Two infrared range sensors and two signal lamps look out through the nose of a warehouse robot, and this window covers them and hides the inside. The body's wall there is 2.5 mm thick, 210 mm in outside radius up to 94 mm either side of the middle and 125 mm beyond. Its opening is 246 mm wide at the top, 89 mm above the deck, and 234 at 79; below that a middle part narrows from 92 mm to 78 at height 70. The window also carries both sensors, at height 79. A circuit board has 3.2 mm holes 22 mm to one side of the middle and 12 to the other; its sensor stands 1.5 mm ahead of it and must come within 1 mm of the pane. A range module has 2.2 mm holes at 12 and 48 mm, its lens 5 mm ahead of its ears. Light used: 850 nm and up, and the lamps' colours. 2,000 a year.

The tint does the optical work: smoke-coloured PC that passes 88% from 850 nm on and a fifth of visible light. The sensors see out and the lamps show, while the unlit inside looks black.

The pane is 1.5 mm thick, follows the body's curve and fills the opening flush. Behind the wall a flange laps the opening by 2.5 mm all round, for adhesive. A knock from outside pulls on that bond, which is the price of a flush face.

Moulded pegs carry the sensors, which saves a bracket and ties their distance to the pane itself. The board's seats put its sensor 0.5 mm behind the pane. Both units have a hole at 12 mm, so they share one stepped peg: 3 mm thick through the board, then 2 mm for the module's ear. Push-on clips hold them.

Everything draws straight back along the robot's length, so the mould needs no slide. The pegs are tapered by 1 degree.

The part in CadQuery (millimetres):

```python
"""Window."""

import math
import cadquery as cq

SIDES = (-1, 1)
DRAFT = 1
SLOPE = math.tan(math.radians(DRAFT))
LEAD_IN = 0.4


def grid(x, y, pitch_x, pitch_y):
    """Corners of a rectangle about x, y; two points if one pitch is nil."""
    return sorted({(x + i * pitch_x / 2, y + j * pitch_y / 2) for i in SIDES for j in SIDES})


BODY_R, BODY_W, BODY_BLEND = 210, 326, 125
SHELL_HEM, SHELL_TOP, SHOULDER_R, WALL = 40, 110, 20, 2.5
WINDOW = [(123, 89), (117, 79), (46, 79), (39, 70)]
WINDOW_T, WINDOW_LAP, WINDOW_BACK, WINDOW_DRAFT = 1.5, 2.5, -154, 0.6
SENSOR_X = -205.8
SENSOR_Y = -5
SENSOR_Z = 79
SENSOR_PITCH = 34
SENSOR_PEGS = grid(SENSOR_Y, SENSOR_Z, SENSOR_PITCH, 0)
PEG_D, PEG_L, PEG_SEAT_D, PEG_SEAT_L = 3, 5, 4, 2
RANGER_PITCH = 36
RANGER_PEG_D = 2
RANGER_SEAT_D = 3.4
RANGER_X, RANGER_Y = -198.2, SENSOR_PEGS[1][0] + RANGER_PITCH / 2  # its ears' seat; it shares a peg with the sensor board
RANGER_PEGS = grid(RANGER_Y, SENSOR_Z, RANGER_PITCH, 0)


def mirrored(half):
    """A row of points and, before it, its mirror image."""
    return [(-u, v) for u, v in reversed(half) if u] + list(half)


def body_plan(inset):
    """The body's outline from above."""
    return (
        cq.Sketch()
        .circle(BODY_R - inset)
        .rect(3 * BODY_R, BODY_W - 2 * inset, mode="i")
        .vertices(">Y or <Y")
        .fillet(BODY_BLEND - inset)
        .reset()
    )


def shell_body(inset):
    """The shell's skin, or a surface parallel to it."""
    return (
        cq.Workplane("XY", origin=(0, 0, SHELL_HEM))
        .placeSketch(body_plan(inset))
        .extrude(SHELL_TOP - inset - SHELL_HEM, taper=DRAFT)
        .faces(">Z")
        .edges()
        .fillet(SHOULDER_R - inset)
    )


def window_outline(x, grow):
    """The window's outline at x, grown by an even margin with sharp corners."""
    plane = cq.Plane(origin=(x, 0, 0), xDir=(0, -1, 0), normal=(-1, 0, 0))
    outline = cq.Workplane(plane).polyline(mirrored(WINDOW)).close()
    return outline.offset2D(grow, "intersection") if grow else outline


def window_prism(grow, taper=0):
    length = BODY_R / 2
    back = window_outline(WINDOW_BACK, grow)
    if not taper:
        return back.extrude(length)
    front = window_outline(WINDOW_BACK - length, grow - length * math.tan(math.radians(taper)))
    return cq.Workplane(obj=cq.Solid.makeLoft([back.val(), front.val()], True))


def window_body():
    """The lens and its flange before they are hollowed."""
    lens = window_prism(0, WINDOW_DRAFT).intersect(shell_body(0))
    flange = window_prism(WINDOW_LAP).intersect(shell_body(WALL + 0.05))
    return lens.union(flange).cut(shell_body(WALL + WINDOW_T))


def peg(seat_d, seat_l, diameter):
    """A drafted seat behind x = 0 and a stud for a push-on clip ahead of it."""
    seat, root, tip = seat_d / 2, diameter / 2, diameter / 2 - SLOPE * PEG_L
    return (
        cq.Workplane("XY")
        .polyline([
            (-seat_l, 0),
            (-seat_l, seat),
            (0, seat - SLOPE * seat_l),
            (0, root),
            (PEG_L - LEAD_IN, tip),
            (PEG_L, tip - LEAD_IN),
            (PEG_L, 0),
        ])
        .close()
        .revolve(360, (0, 0, 0), (1, 0, 0))
    )


window = window_body().cut(window_prism(-WINDOW_T, WINDOW_DRAFT).intersect(shell_body(WINDOW_T)))
# Pegs for the sensor board and the range finder
for place in SENSOR_PEGS:
    window = window.union(peg(PEG_SEAT_D, PEG_SEAT_L, PEG_D).translate((SENSOR_X, *place)))
for place, seat in zip(RANGER_PEGS, ((PEG_D, RANGER_X - SENSOR_X), (RANGER_SEAT_D, PEG_SEAT_L))):
    window = window.union(peg(*seat, RANGER_PEG_D).translate((RANGER_X, *place)))

result = window
```
